Inside a robot's torch holder a brass clamp joins the welding lead to the torch. It is live, and it has to be reached when the lead is changed. A cover is needed.

- The holder is a block 56 mm wide, 74 mm deep and 140 mm long. Its bay is open at the front and on both flanks, 62 mm deep and 106 mm long.
- Each flank has two M4 threads, 7 mm deep, 11 mm behind the front face and 6 and 129 mm from the rear end.
- The clamp's nearest live edge is 9 mm inside a flank.
- No opening may admit a 12 mm finger.
- It must not conduct, and it should be light, since it rides on the wrist.
- It comes off with a hex key.
- Volume: 25 a year.

Three sides are open, so the cover is a U that slides on from the front. It must insulate and weigh little, which means plastic, and 25 a year don't pay for a mould. I have it sintered in PA12.

The wall is 3 mm. The legs lie flat on the flanks, and the front stands 0.3 mm off the block, so the screw holes line up without the front bearing first. An M4 x 8 screw then holds over 5 mm in each of the four threads.

The legs end 8 mm short of the bay's back wall. That strip stays open, but it is too narrow for a 12 mm finger. The two outer front edges have 2 mm chamfers. Both ends are open, because the block itself closes them.

The part in CadQuery (millimetres):

```python
"""Torch cover, drawn where it sits on the robot's tool flange: the holder's middle is at x = 0, its front face at y = 136 and its rear end at z = 10."""

import cadquery as cq

M4_CLEARANCE = 4.5

cover_wall = 3
holder_w = 56
holder_back = 62
holder_front = 136
holder_z0 = 10
holder_z1 = 150
holder_wall = 12
holder_floor = 22
torch_cover_spots = [(125, holder_z0 + holder_wall / 2), (125, holder_z1 - holder_floor / 2)]


def brick(x0, x1, y0, y1, z0, z1):
    return cq.Workplane("XY", origin=(x0, y0, z0)).box(x1 - x0, y1 - y0, z1 - z0, centered=False)


y0, y1 = holder_back + 20, holder_front + 0.3
part = (
    brick(-holder_w / 2 - cover_wall, holder_w / 2 + cover_wall, y0, y1 + cover_wall, holder_z0, holder_z1)
    .edges("|Z and >Y")
    .chamfer(2)
    .cut(brick(-holder_w / 2, holder_w / 2, y0, y1, holder_z0, holder_z1))
)
torch_cover_holes = (
    cq.Workplane("YZ")
    .pushPoints(torch_cover_spots)
    .circle(M4_CLEARANCE / 2)
    .extrude(holder_w / 2 + cover_wall, both=True)
)

result = part.cut(torch_cover_holes)
```
